The head of our rover is two shells, and a round ear on each side has to lock them together. It is also what the customer sees as the ear.

Taking the outer face of the head at its top edge as zero and going inward, the ear's fastening meets the upper shell's cheek from 0.1 to 1.2 mm, a gap of 0.3 mm, and the lower shell's wall from 1.5 to 2.7 mm. Both shells have draft, so the cheek is set back and thinner here than at the top. Both have a 3.2 mm hole on the same axis. Behind the wall, 2 mm is free. The head's top face lies 9.3 mm above the axis, and the cheek's lower edge 3.2 mm below it.

The joint keeps the shells closed while children tilt the head and pull on its wires. It is pressed in by hand at assembly, without glue or tools. Quantity: 400,000 a year, as each rover has two.

One peg can lock both shells only if it grips both. Its two ribs therefore run from the ear's seat to 2.4 mm inward: through the 1.1 mm cheek, across the gap and 0.9 mm into the lower shell. The peg reaches 3.2 mm in, so its lead-in lies beyond the grip.

The ear itself is a disc 13.3 mm in diameter and 3.3 mm thick, which keeps clear of the head's top face and gives a thumb room to press. A solid disc that thick would sink over the peg. It is hollowed 1.7 mm from behind, which leaves a rim and a face of 1.3 mm each. The peg starts at the bottom of the hollow, and the rim seats on the cheek, but for its lowest third, which hangs below the cheek's edge.

The hollow alone doesn't keep the face from sinking. A solid peg would be 3.1 mm thick, where a face of 1.3 mm bears about 0.8 mm behind it without a mark. The peg therefore has a blind core hole 1.6 mm in diameter and 4.9 mm deep from its tip, which leaves it a wall of 0.8 mm. A hollow peg gives more under its ribs, so they are trimmed in the tool to a push of 20 to 30 N.

It is an ABS moulding, parted at the rim with peg and hollow in the core, so the visible face has no parting line. A shallow recess marks the front.

The model, in build123d:

```python
"""Ear. Its peg pins the upper shell's cheek to the lower shell. z = 0 is the brief's zero, where the rim seats; z points outward, so the peg goes to -z."""

from build123d import *

HOLE = 3.2
CRUSH, EASE = 0.05, 0.06  # push fits, 20 to 30 N: tight across short ribs, which are trimmed in the tool, and easy between them
RIB_W, RIB_L = 0.9, 1
LEAD_IN = 0.3
WALL = 1.3
HEAD_HALF = 22.8
SHELL_HALF = 21.4
EAR_D = 13.3
EAR_T = 3.3
DOWN = (Align.CENTER, Align.CENTER, Align.MAX)


def level(z):
    return Plane.XY.offset(z)


def ribbed(hole, count=3):
    """The section of a pin that is pushed into this hole."""
    with BuildSketch(mode=Mode.PRIVATE) as section:
        Circle((hole - EASE) / 2)
        with PolarLocations(hole / 2, count, 90):
            Rectangle(RIB_W, RIB_W)
        Circle((hole + CRUSH) / 2, mode=Mode.INTERSECT)
    return section.sketch


def ribbed_peg(hole, length, count=3, ribs=(0,), rib_length=RIB_L):
    """Stands down from z = 0, with a lead-in at its tip; ribs: how far down each ring of ribs begins."""
    r = (hole + CRUSH) / 2
    with BuildPart(mode=Mode.PRIVATE) as peg:
        Cylinder((hole - EASE) / 2, length, align=DOWN)
        with BuildSketch(*[level(-start) for start in ribs]):
            add(ribbed(hole, count))
        extrude(amount=-rib_length)
        revolve(turned((r - LEAD_IN - 0.1, -length), (r + 0.1, -length), (r + 0.1, LEAD_IN + 0.2 - length)), Axis.Z, mode=Mode.SUBTRACT)
    return peg.part


def turned(*points):
    """A half section of (radius, z) points, to be revolved about z."""
    with BuildSketch(Plane.XZ, mode=Mode.PRIVATE) as section:
        Polygon(*points, align=None)
    return section.sketch


peg, hollow, core = 3.2, 1.7, 1.6
with BuildPart() as ear:
    revolve(turned((0, hollow), (EAR_D / 2 - WALL, hollow), (EAR_D / 2 - WALL, 0), (EAR_D / 2, 0), (EAR_D / 2, EAR_T - 1),
                   (EAR_D / 2 - 1, EAR_T), (4.6, EAR_T), (4.5, EAR_T - 0.3), (0, EAR_T - 0.3)), Axis.Z)
    with Locations((0, 0, hollow)):
        add(ribbed_peg(HOLE, peg + hollow, 2, rib_length=hollow + HEAD_HALF - SHELL_HALF + RIB_L))
        Cylinder(core / 2, peg + hollow, align=DOWN, mode=Mode.SUBTRACT)  # cored, so that the face doesn't sink over the peg

result = ear.part
```
